Winding wire, 0.6 mm over its enamel, turns round the end of a steel tooth 58 times under tension and must neither touch the steel nor slip off the tooth. The tooth's end face is the datum: from the motor's axis the tooth starts at 15.5 mm, is 4.4 mm wide between 16.2 and 24.4 mm, and then joins the yoke; films (liners) 0.2 mm thick stand 2 mm up along both flanks and run on along the back of the tooth's wider inner end, its shoe, and along the yoke, and the finished coil rises to 4.3 mm at its inner end and 6.4 mm at its outer end. At the tooth's rear end the part also holds two 0.8 mm terminal pins, 3 mm deep and set in epoxy before winding, on a radius of 25.4 mm at ±4.5 degrees, and supports a circuit board clear of the coil. It must pass a 54 mm bore, stay under 7 mm high and stand 125 °C, and 480,000 are needed a year.

I need a small insulating bobbin end with fine detail in very large numbers, so it is injection moulded, in PBT-GF30 for heat and stiffness.

A foot 4.4 mm wide and 2 mm high sits between the films. On it lies a saddle 4.8 mm wide, which laps over the films' ends and closes the path to the steel. Its 0.5 mm rounding spares the enamel where the wire turns.

At the inner end a fence 4.5 mm high stands just above the coil and keeps it out of the air gap. At the outer end a wall 10.6 mm wide and 5.7 mm high holds the coil and has room for the two pin holes. In the middle the coil stands 0.7 mm above this wall, but its turns bend down round the saddle's edges, the top one on a radius of 4.4 mm about a point 1.9 mm out and 2 mm up. At the wall's ends, 5.3 mm out, it is down to 2 + √(4.4² − 3.4²) = 4.8 mm, 0.9 mm below the wall's top, so a taut turn is held there and can't slip over. A stud on the wall, 0.8 mm high, carries the board at 6.5 mm, just over the coil's highest turn. The outside follows a 53.4 mm circle, so the piece passes the bore.

CAD program (CadQuery, mm):

```python
"""End insulator. Moulding; z = 0 lies on the end of a tooth stack. Its foot sits between the two liners, and its rounded saddle laps over their ends."""

import math
import cadquery as cq

DRAFT = 1  # degrees, on the outer wall above the foot
STATOR_BORE = 31
TOOTH = 4.4
SHOE_BACK, YOKE_BACK = 16.2, 24.4  # the ends of the winding's window, along the tooth
LINER_T = 0.2
LINER_PROUD = 2
END_CAP_D, END_CAP_WIDTH, END_CAP_HEIGHT, SADDLE_R = 53.4, 10.6, 5.7, 0.5
FENCE_WIDTH, FENCE_HEIGHT = 6.4, 4.5  # keeps the coil out of the air gap
STANDOFF_D, STANDOFF = 1.6, 0.8
PIN_R = 25.4
PIN_ANGLE = 4.5
PIN_D = 0.8
PIN_DEPTH = 3
PIN_PLAY = 0.05


def polar(radius, degrees):
    return radius * math.cos(math.radians(degrees)), radius * math.sin(math.radians(degrees))


def end_cap_walls(lap, z):
    """The fence on the shoe and the wall on the yoke; they lap so far over the liners."""
    r, y = STATOR_BORE / 2, FENCE_WIDTH / 2
    x = math.sqrt(r**2 - y**2)
    fence = (
        cq.Workplane(origin=(0, 0, z))
        .moveTo(x, y)
        .threePointArc((r, 0), (x, -y))
        .lineTo(SHOE_BACK + lap, -y)
        .lineTo(SHOE_BACK + lap, y)
        .close()
    )
    r, y = END_CAP_D / 2, END_CAP_WIDTH / 2
    x = math.sqrt(r**2 - y**2)
    wall = (
        cq.Workplane(origin=(0, 0, z))
        .moveTo(YOKE_BACK - lap, y)
        .lineTo(YOKE_BACK - lap, -y)
        .lineTo(x, -y)
        .threePointArc((r, 0), (x, y))
        .close()
    )
    return fence, wall


# Foot
fence, wall = end_cap_walls(0, 0)
cap = (
    cq.Workplane(origin=(SHOE_BACK, 0, 0))
    .box(YOKE_BACK - SHOE_BACK, TOOTH, LINER_PROUD, centered=(False, True, False))
    .union(fence.extrude(LINER_PROUD))
    .union(wall.extrude(LINER_PROUD))
)

# Fence and wall above the foot
fence, wall = end_cap_walls(LINER_T, LINER_PROUD)
cap = cap.union(fence.extrude(FENCE_HEIGHT - LINER_PROUD))
cap = cap.union(wall.extrude(END_CAP_HEIGHT - LINER_PROUD, taper=DRAFT))

# Saddle
flat = TOOTH / 2 + LINER_T - SADDLE_R
dy, dz = polar(SADDLE_R, 45)
saddle = (
    cq.Workplane("YZ", origin=(SHOE_BACK, 0, LINER_PROUD))
    .moveTo(flat + SADDLE_R, 0)
    .threePointArc((flat + dy, dz), (flat, SADDLE_R))
    .lineTo(-flat, SADDLE_R)
    .threePointArc((-flat - dy, dz), (-flat - SADDLE_R, 0))
    .close()
    .extrude(YOKE_BACK - SHOE_BACK)
)
cap = cap.union(saddle)

# Standoff and pin holes
top = cq.Workplane(origin=(0, 0, END_CAP_HEIGHT))
standoff = top.center(PIN_R, 0).circle(STANDOFF_D / 2).extrude(STANDOFF)
pins = (
    cq.Workplane(origin=(0, 0, END_CAP_HEIGHT))
    .pushPoints([polar(PIN_R, side * PIN_ANGLE) for side in (-1, 1)])
    .circle((PIN_D + PIN_PLAY) / 2)
    .extrude(-PIN_DEPTH)
)

result = cap.union(standoff).cut(pins)
```
